The rim of a silicon die holds off 1200 V across a thickness of only 0.3 mm, and needs protection from surface discharge and dirt. Please work out that protection.

The die stands in a round well, 12 mm across with walls 2.1 mm high. From the well's floor: a 9.5 mm disc reaches up to 0.4 mm, the 9 mm die lies from 0.4 to 0.7 mm, and an 8 mm disc from 0.7 to 1.4 mm. A copper strip is soldered on top at 1.4 mm and has to stay free to flex. All of this is already in place when your work begins. Afterwards the assembly sees 260 °C briefly, once, and then -40 to 150 °C in service, in dry nitrogen. There are 200,000 dies a year to protect.

The die's rim sits in a step between two discs, where no preformed piece could be fitted tightly. A liquid that cures in place reaches it. I choose silicone: it insulates, stays soft enough to follow the metals from -40 to 150 °C, and stands the short 260 °C step. It adheres to what it wets, so it needs no adhesive.

The well is the mould. I fill it to 1.3 mm, which buries the die's rim under 0.6 mm of silicone and leaves 0.8 mm of wall above the surface. The level stops 0.1 mm below the top of the upper disc, so the strip stays free. That margin is small, so the dose must be metered: about 0.07 ml. The top is left level as it flows.

The model, in build123d:

```python
"""Edge coat. Fills the well round the stack and buries the rim of the die."""

from build123d import *

WELL_D, WELL_Z = 12, 3.6  # the well takes the soldering jig, and then the edge coat
POCKET_Z = 3.3
LOWER_D, UPPER_D, DISC_T = 9.5, 8, 0.7
DIE_D, DIE_T = 9, 0.3
COAT_H = 1.3
DIE_Z = POCKET_Z + DISC_T
UPPER_Z = DIE_Z + DIE_T
ON_FLOOR = (Align.CENTER, Align.CENTER, Align.MIN)

with BuildPart() as coat:
    Cylinder(WELL_D / 2, COAT_H, align=ON_FLOOR)
    for d, z, h in ((LOWER_D, POCKET_Z, DISC_T), (DIE_D, DIE_Z, DIE_T), (UPPER_D, UPPER_Z, DISC_T)):
        with Locations((0, 0, z - WELL_Z)):
            Cylinder(d / 2, h, align=ON_FLOOR, mode=Mode.SUBTRACT)

result = coat.part
```
